The lower side of a delivery vehicle needs a cover with wheel arches, one on each side. Positions are (y, z): y rearward from the front axle, z from the ground.

- Tyres of 320 mm, centred at (0, 160) and (950, 160), pass through the cover's plane. They rise by 28 mm in front and 34 mm behind.
- 4 mm rivets: frame rail (260, 620 and 1150, 400); wheel liners (186, 764 and 1136, 275).
- M5 screws: struts (430, 689 and 1204, 266); side panel (599 and 779, 365).
- Frame tubes 20 mm square end in the plane at y = 174, 430, 689, 950 and 1204, z = 390 to 410.
- Sensor leads in grommets for 16 mm holes: (207, 688 and 1222, 370).
- Locker linings start at z = 412 behind y = 164.
- Stones, spray and kicks. 200 a year.

Everything it meets lies in one plane, so the cover stays a flat sheet with through holes. Without folds or countersinks the same piece fits both sides, turned over in effect. I cut it by laser from 1.5 mm 5052, which stands up to salt spray; rail, liners and struts stiffen it behind the front arch.

The arches are centred 5 mm above the axles. A radius of 190 mm leaves 7 mm over the front tyre at full bump. The rear tyre rises further when one wheel climbs alone, so its arch is 200 mm and keeps 11 mm.

The top edge lies at 409.5 mm, just under the linings. Five notches, 26 mm wide and open at the top, let the frame tubes through with 3 mm on each side. In front of the linings the sheet rises to 476 mm and runs forward over the wheel. Held by nothing forward of the liner rivet at y = 186, a sheet carried on to y = -100 would run free for 286 mm and taper to a point about 3 mm wide, which would shake and bend. So it ends at y = -50, where it is still 17 mm high, and has one more rivet hole at (0, 376), which leaves only 50 mm free. I ask the front liner's designer for the tab behind that hole: 24 mm wide, turned down against the sheet from the liner's top at z = 390 to z = 366, with a 4.1 mm hole to match. It ends 11 mm above the arch, clear of the tyre. Over the axle it suits both sides, since the same liner is turned round for the other side; a tab at y = 20 would miss its hole there by 40 mm. Rivet holes are 4.1 mm, and the M5 holes are 5.5 mm.

The part in OpenSCAD (millimetres):

```openscad
// Skirt: the cover, drawn lying flat. x is the brief's y, y is its z, and the thickness runs along z.

$fn = 96;

BOTH = [1, -1];                                 // plus and minus
WHEELBASE = 950;
SHEET = 1.5;                                    // aluminium sheet of lockers, doors and skirts
FLANK_SONARS = [[207, 370], [688, 370], [1222, 370]];
RAIL_H = 40;
RAIL_Z = 370;
RAIL_TOP = RAIL_Z + RAIL_H / 2;
BAR = 20;
POST_Y = [174, 689, 1204];
BASE_Z = RAIL_TOP + BAR / 2;
BODY_BOLT_Y = [POST_Y[0], 430, WHEELBASE, POST_Y[2]];
BEARER_Y = concat(BODY_BOLT_Y, [POST_Y[1]]);
RIVET_HOLE = 4.1;
SKIRT_RIVET_Y = [260, 620, 1150];
// wheel liner, from its axle; a tab at each tip is riveted to the skirt, save the front liner's forward one
GUARD_TIP = [205, RAIL_TOP - 115];
GUARD_KNEE = [110, RAIL_TOP];
GUARD_TAB = 24;
ARCH_Z = 165;
ARCH_R = [190, 200];
STRUT_Y = [BODY_BOLT_Y[1], POST_Y[1], POST_Y[2]];
SILL_SCREW_Z = 266;
FLANK_SCREWS = [for (k = BOTH) [POST_Y[1] + 90 * k, 365]];  // they set the flank's height, and it grows from them both ways
SMALL_WAY = 16;

function unit(v) = v / norm(v);
function spot(corner) = [corner[0], corner[1]];

// The points of one corner [x, y, radius]: an arc, or the corner itself where it has no radius.
function bend(before, corner, after) =
    let (
        p = spot(corner),
        radius = len(corner) > 2 ? corner[2] : 0,
        a = unit(p - spot(before)),
        b = unit(spot(after) - p),
        turn = atan2(cross(a, b), a * b),
        hand = sign(turn),
        centre = p - a * radius * tan(abs(turn) / 2) + hand * radius * [-a[1], a[0]],
        from = atan2(a[1], a[0]) - 90 * hand,
        steps = max(2, ceil($fn * abs(turn) / 360))
    )
    radius == 0 ? [p]
    : [for (k = [0 : steps]) centre + radius * [cos(from + turn * k / steps), sin(from + turn * k / steps)]];

// A closed outline of lines and arcs.
module outline(corners) {
    n = len(corners);
    polygon([
        for (i = [0 : n - 1])
            each bend(corners[(i + n - 1) % n], corners[i], corners[(i + 1) % n])
    ]);
}

module centred(u, v, width, height, radius) {
    translate([u, v])
        offset(r = radius) offset(delta = -radius)
            square([width, height], center = true);
}

module holes(spots, d) {
    for (p = spots)
        translate(p) circle(d = d);
}

GUARD_WAY = unit(GUARD_KNEE - GUARD_TIP);
TAB_RIVET = GUARD_TIP + (9 - GUARD_TAB) * [GUARD_WAY[1], -GUARD_WAY[0]] + GUARD_TAB / 2 * GUARD_WAY;
TOP_TAB_RIVET = [0, RAIL_TOP - 14];             // over the front axle, in a tab turned down from the liner's top
TAB_RIVETS = [
    TAB_RIVET,
    TOP_TAB_RIVET,
    for (k = BOTH) [WHEELBASE + k * TAB_RIVET[0], TAB_RIVET[1]]
];

top = RAIL_TOP + BAR - 0.5;

module skirt() {
    linear_extrude(height = SHEET)
        difference() {
            outline([
                [120, 150], [1156, 150, 40], [1262, 292, 10], [1240, top, 5], [158, top],
                [158, 476, 3], [106, 476, 10], [-50, 365, 3], [-50, 290]
            ]);
            for (i = [0, 1])
                translate([[0, WHEELBASE][i], ARCH_Z])
                    circle(r = ARCH_R[i], $fn = 480);
            for (y = BEARER_Y)
                centred(y, BASE_Z + 2, BAR + 6, BAR + 6, 1);
            holes([for (y = SKIRT_RIVET_Y) [y, BASE_Z]], RIVET_HOLE);
            holes(TAB_RIVETS, RIVET_HOLE);
            holes(FLANK_SONARS, SMALL_WAY);
            holes([for (y = STRUT_Y) [y, SILL_SCREW_Z]], 5.5);
            holes(FLANK_SCREWS, 5.5);
        }
}

skirt();
```
